- Printed information for the electrician, on the side of a switch box cover and legible from straight in front.
- The cover is round, 48 mm in radius at its lower edge, and narrows by 1 degree upward. The side is straight for 24.7 mm above that edge, then rounds into the roof. The front half is free of other features.
- The cover is painted aluminium. It is unscrewed by hand for wiring, so fingers rub over the label.
- Splashed and hosed; no load.
- One on each box, 3,000 boxes a year.

PET foil, 0.2 mm thick and self-adhesive, follows the curve and does not soften in water as paper would. It is cut by laser from sheet, so a change of text or size needs no tool.

The height is 20 mm, placed from 4 to 24 mm above the cover's lower edge. That keeps it on the straight part of the side; foil carried over the rounding would crease and lift. It covers 84 degrees, about 70 mm along the curve, so both ends can still be read from the front.

With a 1-degree taper, top and bottom edges differ by only 0.5 mm over that length, so a plain rectangle lies flat enough. The corners are rounded to 1.5 mm, because sharp ones are the first to peel under fingers.

The part in OpenSCAD (millimetres):

```openscad
// Label, curved as on the cover. The origin is on the curve's axis at the label's mid-height,
// 14 mm above the cover's lower edge; +z is up and the front is at -y.

$fn = 360;

function slope(angle) = tan(angle);

BOX_R = 48;
DRAFT = 1;
LABEL_T = 0.2;
LABEL_H = 20;
LABEL_Z = 14;
LABEL_ANGLE = 84;
LABEL_CORNER = 1.5;
LABEL_R = BOX_R - LABEL_Z * slope(DRAFT) + 0.05;

eps = 0.01;

module band() {
    rotate([0, 0, -90 - LABEL_ANGLE / 2])
        rotate_extrude(angle = LABEL_ANGLE)
            translate([LABEL_R, -LABEL_H / 2])
                square([LABEL_T, LABEL_H]);
}

// What rounding takes off the upper corner at the +x end, cut radially
module corner_cutter() {
    rotate([0, 0, -90 + LABEL_ANGLE / 2])
        translate([LABEL_R - 1, 0, LABEL_H / 2])
            rotate([90, 0, 90])
                linear_extrude(LABEL_T + 2)
                    translate([-LABEL_CORNER, -LABEL_CORNER])
                        difference() {
                            square(LABEL_CORNER + eps);
                            circle(LABEL_CORNER);
                        }
}

module label() {
    difference() {
        band();
        for (x = [0, 1], z = [0, 1])
            mirror([x, 0, 0])
                mirror([0, 0, z])
                    corner_cutter();
    }
}

label();
```
